When a solar cleaner is home, an M18 inductive sensor looks down at the steel of its dock, and this part holds that sensor on the cleaner's end plate. Heights count from the dock's top and distances from the plate's inner face: the sensor's axis stands 27 mm from the plate with its face at a height of 8 mm, and the plate has two M6 threads 30 mm apart at 62 mm, centred on the sensor. The sensor weighs 50 g, has 52 mm of thread from its face up and is clamped by two nuts 24 mm across flats; a brush of 65 mm radius turns about an axis 115 mm to one side. 300 a year, outdoors.

A plain angle does the job: one bend in 3 mm 5052, laser-cut and anodised.

The upright leg lies on the plate and takes two M6 screws in 6.6 mm holes. At 50 mm wide it leaves 10 mm beside each screw and stays 25 mm clear of the brush.

The level leg has its underside at 35 mm, so it clamps the sensor 27 mm above its face, about halfway up the thread. The nuts can then move the face up or down to set the 8 mm gap.

The sensor's hole is 18.5 mm. It lies far enough from the bend for a nut to sit flat: the nut's corners reach 14 mm from the axis, and the flat begins 20 mm from it. The leg runs 18 mm past the axis, which covers the nut on the outer side too.

The model, in CadQuery:

```python
"""Sensor bracket. z = 0 is the dock's top; y = 0 lies 7 mm from the plate's inner face, toward the sensor."""

import cadquery as cq

SIDES = (-1, 1)
TUBE = 40
SHEET = 3
BEND_R = 4
CLEAR = {3: 3.4, 4: 4.5, 5: 5.5, 6: 6.6, 8: 9, 10: 11, 12: 13.5}
PLATE_GAP = 7
EDGE_Y = TUBE / 2
EDGE_Z = 35
EDGE_BOLTS = 30
EDGE_BOLT_Z = 62

top = EDGE_BOLT_Z + 12
front = EDGE_Y + 18
bend_y = -PLATE_GAP + SHEET + BEND_R
bend_z = EDGE_Z + SHEET + BEND_R

bracket = (
    cq.Workplane("YZ")
    .moveTo(-PLATE_GAP, top)
    .lineTo(-PLATE_GAP, bend_z)
    .tangentArcPoint((bend_y, EDGE_Z), relative=False)
    .lineTo(front, EDGE_Z)
    .lineTo(front, EDGE_Z + SHEET)
    .lineTo(bend_y, EDGE_Z + SHEET)
    .tangentArcPoint((-PLATE_GAP + SHEET, bend_z), relative=False)
    .lineTo(-PLATE_GAP + SHEET, top)
    .close()
    .extrude(25, both=True)
)

sensor_hole = cq.Workplane("XY", origin=(0, EDGE_Y, EDGE_Z)).circle(18.5 / 2).extrude(SHEET)
bolt_holes = (
    cq.Workplane("XZ", origin=(0, -PLATE_GAP, EDGE_BOLT_Z))
    .pushPoints([(s * EDGE_BOLTS / 2, 0) for s in SIDES])
    .circle(CLEAR[6] / 2)
    .extrude(-SHEET)
)

result = bracket.cut(sensor_hole).cut(bolt_holes)
```
